Cover the right flank of a drone's body and keep grass off two circuit boards that need air. Datum: x outward from the middle plane, y aft, z above ground.

The floor is at z 9.5, its edge between the arms at x 21.3, the top plate's underside at z 35.5. The next panel aft begins at y 2.7. Two M3 screws come down through that plate at x 18.8, y -71 and x 20.7, y -7, into threaded inserts, 4 mm across, that you hold. Arms and their clamp plates, top at z 19.5, cross at y -84 to -66 and aft of -13.

The lower board reaches x 18.5 at z 18.5, the upper x 14.3 at z 26.5. Motor wires need 3.5 mm above the clamp plates at y -77 to -63 and aft of -7.5.

A 20 mm strap, 2.5 thick, leaves under the top plate at y -36.5 and turns up round its edge at x 19.5. A light board, 35.5 x 5 mm, stands upright at y -33.5, z 14.5, outer face x 21.9; three lamps, 14.5 apart. 2,000 a year.

The wide lower board, the narrow upper one and the strap ask for a skin that steps in and out. Moulding gives that in one piece, and glass-filled nylon keeps a 1.4 mm wall stiff and holds melted-in inserts.

Below, a fairing swells to about x 24 between the arms and covers the wide board. Above, the wall draws in to x 16.3 where the strap leaves. That still clears the upper board by 0.6 mm, and lies 3.2 mm inside the plate's edge, round which the strap turns up. The strap's notch is 21 x 3 mm.

At both ends the lower edge rises to z 23, which opens the 3.5 mm way for the wires. Two bosses, about 5.3 mm deep, take the inserts in holes that run right through. These holes are 3.6 mm wide, 0.4 mm narrower than the inserts, so that the melted nylon grips them. In a 4 mm hole it would not. The M3 screws still pass below the inserts.

Four ribs inside the fairing, about 1 mm high, give the light board a flat bed for adhesive tape, and three slits of 5 x 2 mm pass its light. Five upright vents, 2.3 mm wide, let the boards' warm air out. Both pillars have grip grooves.

The model, in FreeCAD:

```python
"""Right side panel. It is drawn with x outward, as in the brief, and mirrored at the end, so the finished part lies at negative x."""

import FreeCAD as App
import Part
from FreeCAD import Vector

PLATE = 3
ARM_T = 7
BELLY = 6.5  # underside of the bottom plate, over the ground
DECK = BELLY + PLATE
ARM_TOP = DECK + ARM_T
CLAMP_TOP = ARM_TOP + PLATE
SHORT_POST = 16
CEILING = CLAMP_TOP + SHORT_POST
PANEL_BOLTS = [(18.8, -71), (20.7, -7)]
WAIST_HALF = 21.3
WALL = 1.4
FLANK = [(17.3, -84.5), (17.3, -78.5), (22.5, -74), (22.5, -65.5), (19, -61), (19, -47), (16.3, -45), (16.3, -31), (21, -26), (21, -12), (24.5, -8.5), (24.5, -4.5), (18.5, 2.5)]
FAIRING = [(WAIST_HALF, DECK), (24.3, 11.5), (24.3, 17.5), (20, 21.8), (15, 23)]
FAIRING_PLAN = [(22, -65.7), (24.4, -63), (24.4, -16), (21, -12.2)]
WIRE_WAY, STRAP_WAY, STRAP_W, STRAPS_Y = 23, 32.5, 21, (-36.5, 39)  # for 20 mm webbing, 2.5 thick
SIDE_VENTS, RIBS_Z = [-54.3, -49.8, -21.5, -17.5, -13.7], [25, 28, 31]
LIGHT_RIBS = (8.2, 10.6)
LIGHT_RIB = (1.2, 4.2)
SIDE_LIGHT = Vector(21.9, -33.5, 14.5)  # the light board's outer face
LEDS, LED_PITCH = 3, 14.5


def shape(points, wall=0):
    """A polygon as a face in XY, drawn in by a wall."""
    face = Part.Face(Part.makePolygon([Vector(x, y, 0) for x, y in points + points[:1]]))
    return face.makeOffset2D(-wall, join=2) if wall else face


def side_outline(points, x):
    """A closed outline across the aircraft at x, on which points are (y, z)."""
    return Part.makePolygon([Vector(x, y, z) for y, z in points + points[:1]])


def side_box(x, y, z, length, width, height):
    """A box that starts at x and is centred on (y, z)."""
    return Part.makeBox(length, width, height, Vector(x, y - width / 2, z - height / 2))


def flank(wall, reach=10):
    """All that lies inboard of the side panel's skin, less a wall; reach carries it past the panel's edges."""
    (x0, y0), (x1, y1), (xa, ya), (xb, yb) = FLANK[0], FLANK[-1], FAIRING_PLAN[0], FAIRING_PLAN[-1]
    upper = shape([(0, y0 - reach), (x0, y0 - reach), *FLANK[1:], (x1, y1 + reach), (0, y1 + reach)], wall)
    belly = shape([(0, -reach), (FAIRING[0][0], -reach), *FAIRING, (0, FAIRING[-1][1] + 3)], wall)
    plan = shape([(0, ya - 22), *FAIRING_PLAN[1:-1], (xb - 17, yb + 19), (0, yb + 19)], wall)
    body = belly.extrude(Vector(0, 0, 100))
    body.rotate(Vector(0, 0, 0), Vector(1, 0, 0), 90)
    body.translate(Vector(0, reach, 0))
    plan.translate(Vector(0, 0, -reach))
    body = body.common(plan.extrude(Vector(0, 0, 50)))
    upper.translate(Vector(0, 0, CLAMP_TOP))
    return body.fuse(upper.extrude(Vector(0, 0, CEILING + reach - CLAMP_TOP))).removeSplitter()


def insert_holes():
    return [Part.makeCylinder(1.8, 6.5, Vector(x, y, CEILING - 6.5)) for x, y in PANEL_BOLTS]  # 0.4 narrower than the inserts, which are melted in


def light_pads(light, wall):
    """Four ribs to which a light board is stuck."""
    return [side_box(light.x, light.y + end * rib, light.z, wall - light.x + 0.3, *LIGHT_RIB) for rib in LIGHT_RIBS for end in (1, -1)]


def strap_way(y):
    """The notch in a panel's top edge, from its rear end."""
    return [(y + STRAP_W / 2, CEILING), (y + STRAP_W / 2, STRAP_WAY), (y - STRAP_W / 2, STRAP_WAY), (y - STRAP_W / 2, CEILING)]


def vent(y, z):
    """A cutter for an upright vent with rounded corners."""
    box = side_box(10, y, z, 20, 2.3, 9.6)
    return box.makeFillet(0.6, [e for e in box.Edges if e.BoundBox.XLength > 19])


def led_slot(y, z, length=5, width=2):
    """A cutter for a slot with round ends, lying along y."""
    r, h = width / 2, (length - width) / 2
    at = lambda u, v: Vector(10, y + u, z + v)
    wire = Part.Wire([
        Part.LineSegment(at(-h, -r), at(h, -r)).toShape(),
        Part.Arc(at(h, -r), at(h + r, 0), at(h, r)).toShape(),
        Part.LineSegment(at(h, r), at(-h, r)).toShape(),
        Part.Arc(at(-h, r), at(-h - r, 0), at(-h, -r)).toShape(),
    ])
    return Part.Face(wire).extrude(Vector(20, 0, 0))


def side_panel():
    """The vented panel beside the stack, with the fairing between the arm roots."""
    y0, y1, ya, yb = FLANK[0][1], FLANK[-1][1], FAIRING_PLAN[0][1], FAIRING_PLAN[-1][1] - 1
    edge = [(y0, CEILING), (y0, CLAMP_TOP), (-77, CLAMP_TOP), (-77, WIRE_WAY), (-63, WIRE_WAY), (-63, CLAMP_TOP - 1), (ya, CLAMP_TOP - 1), (ya, DECK), (yb, DECK), (yb, CLAMP_TOP), (-7.5, CLAMP_TOP),
            (-7.5, WIRE_WAY), (y1, WIRE_WAY), (y1, CEILING), *strap_way(STRAPS_Y[0])]
    skin = flank(0)
    panel = skin.cut(flank(WALL))
    for x, y in PANEL_BOLTS:  # bosses for the threaded inserts
        sections = []
        for at, width, depth in ((x - 3.8, 7.4, 5), (x + 3.3, 8.4, 5.6)):
            w = width / 2
            sections.append(side_outline([(y - w, CEILING - depth), (y + w, CEILING - depth), (y + w, CEILING + depth), (y - w, CEILING + depth)], at))
        boss = Part.makeLoft(sections, True, True)
        panel = panel.fuse(boss.common(skin))
    panel = panel.fuse(light_pads(SIDE_LIGHT, FAIRING[1][0] - WALL)).removeSplitter()
    panel = panel.common(Part.Face(side_outline(edge, 10)).extrude(Vector(20, 0, 0)))

    cutters = insert_holes()
    cutters += [vent(y, 28.3) for y in SIDE_VENTS]
    cutters += [led_slot(SIDE_LIGHT.y + LED_PITCH * (k - (LEDS - 1) / 2), SIDE_LIGHT.z) for k in range(LEDS)]
    for x, y in (FLANK[2], FLANK[-3]):  # grip grooves across both pillars
        cutters += [side_box(x - 0.5, y + 3, z, 1, 14, 1.1) for z in RIBS_Z]
    return panel.cut(cutters).removeSplitter()


part = side_panel()

result = part.mirror(Vector(0, 0, 0), Vector(1, 0, 0))
Part.show(result)
```
